Sixty times a year we need the piece that joins a walking robot's shin to a soft foot, a 0.3 mm latex skin full of coffee grounds that forms a half ball of 26 mm. The datum is an M3 screw axis through two shin plates, 1.5 mm thick and 32 mm apart inside, each with a 3.4 mm hole there and slots 4.9 mm long and 4.4 mm wide, 6.5 mm above and below; the sole comes 50.5 mm below. A tube fitting with a 2.9 mm stem, 7 mm long, is glued in from above to draw the foot to 69 kPa under room pressure or blow it to 7 kPa over, and no grain may follow the air. Up to two 2.5 mm cable ties hold the skin, 24 glued-in abrasive cords of 0.76 mm hang 6.5 mm into the grains, and the foot may see 13 N from below or from the side.

Block, stem, cup and air passage in one airtight piece suit printing at sixty a year. It is PLA, printed cup down with thick walls; the bore and cord holes are drilled, and epoxy paint seals the layers.

The 8 mm block fills the 32 mm between the plates. Two pegs a side enter the slots and stop rotation, while M3 nuts in T-slots take the screws behind 4.2 mm of plastic.

The stem grows from 14 to 16.5 mm. With 13 N sideways at the sole, 33 mm below its top, bending is 13 × 33 / 269 = 1.6 MPa. The neck between the T-slots, 13 × 8 mm, sees more: the upper pegs, 13 mm above the lower ones, hold against 13 × 44 / 13 = 44 N, and 8.2 mm below them bending is 44 × 8.2 / 139 = 2.6 MPa. Both are low for printed layers.

The cup's groove is 5.2 mm wide, for two ties, and 0.8 mm deep, so a lip holds the skin. Its 45° shoulders print without support; the block's underside, the pegs and the roofs of the T-slots need it. A felt disc fills an 8 mm recess. The cords stand 3.5 mm deep in two rings of twelve; the outer holes keep 1.7 mm of wall to the groove.

CAD program (CadQuery, mm):

```python
"""Ankle. Block, stem and cup in one. The air bore runs from the barb on top to the filter in the cup's face."""

from math import cos, radians, sin
import cadquery as cq

M3_HOLE = 3.4
M3_NUT = (5.5, 2.4)
SERVO_HALF = 16
SHEET = 1.5
PLATE = SHEET  # thickness of a shin plate
PEG_AT = 6.5
PEG_L = 4.5
PEG_W = 4
BLOCK_TOP, BLOCK_BOTTOM, BLOCK_T = 9.5, -17.5, 8
STEM_TOP_D, STEM_FOOT_D, STEM_BLEND, STEM_FILLET = 14, 16.5, 4, 2.5
FOOT_D, CUP_TOP, CUP_FACE = 26, -28.5, -37.5
GROOVE_D, GROOVE_TOP, GROOVE_BOTTOM = 24.4, -30.8, -36  # wide enough for two ties
NUT_SLOT_OUT, SCREW_SLOT_END = 11.8, 6.5
AIR_BORE = 3
FILTER_SEAT = 8
FILTER_T = 2
CORD_HOLE = 1
CORD_ROOT = 3.5
CORD_RINGS = (7, 10)
CORDS_A_RING = 12


def polar(r, angle):
    return r * cos(radians(angle)), r * sin(radians(angle))


CORD_PLACES = [polar(r, (k + ring / 2) * 360 / CORDS_A_RING) for ring, r in enumerate(CORD_RINGS) for k in range(CORDS_A_RING)]
LIP = (FOOT_D - GROOVE_D) / 2  # the cup's lower lip keeps the tied skin on

rim, groove = FOOT_D / 2, GROOVE_D / 2
section = (  # stem and cup
    cq.Sketch()
    .polygon([
        (0, CUP_FACE), (rim - 0.4, CUP_FACE), (rim, CUP_FACE + 0.4), (rim, GROOVE_BOTTOM - LIP), (groove, GROOVE_BOTTOM), (groove, GROOVE_TOP),
        (rim, GROOVE_TOP + LIP), (rim, CUP_TOP - 1), (rim - 1, CUP_TOP), (STEM_FOOT_D / 2, CUP_TOP), (STEM_TOP_D / 2, BLOCK_BOTTOM),
        (BLOCK_T / 2 - 0.5, BLOCK_BOTTOM + STEM_BLEND), (0, BLOCK_BOTTOM + STEM_BLEND), (0, CUP_FACE),
    ])
    .vertices(cq.selectors.NearestToPointSelector((STEM_FOOT_D / 2, CUP_TOP, 0)))
    .fillet(STEM_FILLET)
)
block = cq.Workplane("XY", origin=(0, 0, BLOCK_BOTTOM)).box(
    BLOCK_T, 2 * SERVO_HALF, BLOCK_TOP - BLOCK_BOTTOM, centered=(True, True, False)
)
pegs = (
    cq.Workplane("XY")
    .pushPoints([(0, 0, -PEG_AT), (0, 0, PEG_AT)])
    .box(PEG_W, 2 * (SERVO_HALF + PLATE), PEG_L)
)
ankle = (
    cq.Workplane("XZ")
    .placeSketch(section)
    .revolve(360, (0, 0, 0), (0, 1, 0))
    .union(block)
    .union(pegs)
    .faces("<Y or >Y")
    .edges()
    .chamfer(0.4)
)

# T-slots for M3 screws and nuts
screw_slots = (
    cq.Workplane("YZ")
    .pushPoints([(s * (SCREW_SLOT_END + SERVO_HALF) / 2, 0) for s in (-1, 1)])
    .rect(SERVO_HALF - SCREW_SLOT_END, M3_HOLE)
    .extrude(BLOCK_T, both=True)
)
nut_slots = (
    cq.Workplane("YZ")
    .pushPoints([(s * (NUT_SLOT_OUT - M3_NUT[1] / 2 - 0.15), 0) for s in (-1, 1)])
    .rect(M3_NUT[1] + 0.3, M3_NUT[0] + 0.3)
    .extrude(BLOCK_T, both=True)
)
ankle = ankle.cut(screw_slots).cut(nut_slots)

ankle = (
    ankle.faces(">Z")
    .workplane(origin=(0, 0, BLOCK_TOP))
    .cskHole(AIR_BORE, AIR_BORE + 0.6, 90)
)

cup_face = cq.Workplane("XY", origin=(0, 0, CUP_FACE))
filter_seat = cup_face.circle(FILTER_SEAT / 2).extrude(FILTER_T)
cord_holes = cup_face.pushPoints(CORD_PLACES).circle(CORD_HOLE / 2).extrude(CORD_ROOT)

result = ankle.cut(filter_seat).cut(cord_holes)
```
